Two hooks must hold a printer's lid down against its head springs and let go together. Origin: the axis of a 4 mm rod in the lid, at mid-width; y rearward.

The catches, in ABS, are at x ±68.35 in slots 4.6 wide. Their undersides are 8.4 below the axis, their tops 5.7 below, their rear edges at y 1.5. Each hook carries 18 N. The lid must snap shut when pressed.

Bosses on the rod end at x ±67.4. On the right only, from x 69.3 outward, a finger slide moves 5.5 forward; its lip reaches in to x 62.3, at y 6, from 18 above the axis upward. The roof is 21.3 above. Two return springs, 20.9 between hook centres, are anchored at (±30, 15.2, 0.2).

A switch plunger at x 68.35, 17.1 below, tip free at y 5.7, must be pressed forward 1.5 when latched and released before a hook lets go. 50,000 a year.

The finger pushes at one end, yet both hooks must leave together, so I make them one piece: a strip across the printer with both ends bent down. It is stamped from 1.5 mm galvanised DX51D, which needs no plating afterwards. The strip is 12 wide and lies flat, edge-on to the push, so it hardly bends.

Each hook bears on an arc of 8.5 radius about the rod. The load then points at the rod and can neither open nor shut the latch. The hook reaches 1.7 under its catch. The slide turns the latch about 18°, which moves the hook 2.6, enough to clear.

Below the hook, a sloping edge rides over the catch on closing. It ends in a toe that presses the switch. When the hook has moved 1.7 the toe has moved 3.4, so the switch is released first.

Rod holes are 4.15 and spring eyes 2.

The part in CadQuery (millimetres):

```python
"""Latch, placed as in the printer: x = 0 is mid-width, and the rod's axis is at y = -42, z = 92.5."""

from math import cos, radians, sin, tan
import cadquery as cq

WIDTH = 180
PIVOT_Y = -42
PIVOT_Z = 92.5
ROD_HOLE = 4.15
LATCH_T = 1.5
LATCH_X = 67.6
LATCH_Y = (-48, -36)
LATCH_Z = 109.5
HOOK_R = 8.5
HOOK = 1.7
TOE = 4.2
CATCH_Y = PIVOT_Y + HOOK - 0.2
LATCH_SPRINGS = [(-30, -39.3), (30, -39.3)]
EYE_D = 2


def profile(points):
    """A face through (x, y) or (x, y, corner radius)."""
    corners = [p[:2] for p in points]
    face = cq.Sketch().polygon(corners + corners[:1])
    for x, y, r in (p for p in points if len(p) > 2):
        face = face.vertices(cq.selectors.NearestToPointSelector((x, y, 0))).fillet(r).reset()
    return face


def channel(t, x, ys, z, flange):
    """A strip whose underside is at z, with both ends bent down at a radius of t into flanges, whose inner faces are at x."""
    cx, cz = x - t, z - t
    c, s = cos(radians(45)), sin(radians(45))
    strip = (
        cq.Workplane("XZ", origin=(0, ys[0], 0))
        .moveTo(0, z)
        .lineTo(cx, z)
        .threePointArc((cx + t * c, cz + t * s), (x, cz))
        .lineTo(x + t, cz)
        .threePointArc((cx + 2 * t * c, cz + 2 * t * s), (cx, z + t))
        .lineTo(0, z + t)
        .close()
        .extrude(ys[0] - ys[1])
    )
    side = cq.Workplane("YZ", origin=(x, 0, 0)).placeSketch(profile(flange)).extrude(t)
    return strip.union(side).mirror("YZ", union=True)


HOOK_TIP = CATCH_Y - HOOK - PIVOT_Y
LATCH_FLANGE = [(LATCH_Y[1], LATCH_Z - LATCH_T), (LATCH_Y[0], LATCH_Z - LATCH_T)] + [(PIVOT_Y + y, PIVOT_Z + z, *r) for y, z, *r in (
    (-4.6, -4.6, 4), (3.2, -4.6, 0.8), (3.2, 2 * tan(radians(16)) - HOOK_R, 0.6), (1.2, -HOOK_R, HOOK_R), (HOOK_TIP, -HOOK_R), (HOOK_TIP, -HOOK_R - 0.8, 0.8),
    (TOE, -15, 1), (TOE, -18.5, 0.8), (TOE + 3, -18.5, 0.8), (8, -5, 4), (LATCH_Y[1] - PIVOT_Y, 4, 4))]

eyes = (
    cq.Workplane("XY", origin=(0, 0, LATCH_Z))
    .pushPoints(LATCH_SPRINGS)
    .circle(EYE_D / 2)
    .extrude(LATCH_T)
)
rod_hole = (
    cq.Workplane("YZ")
    .moveTo(PIVOT_Y, PIVOT_Z)
    .circle(ROD_HOLE / 2)
    .extrude(WIDTH / 2, both=True)
)
latch = channel(LATCH_T, LATCH_X, LATCH_Y, LATCH_Z, LATCH_FLANGE).cut(eyes).cut(rod_hole)

result = latch
```
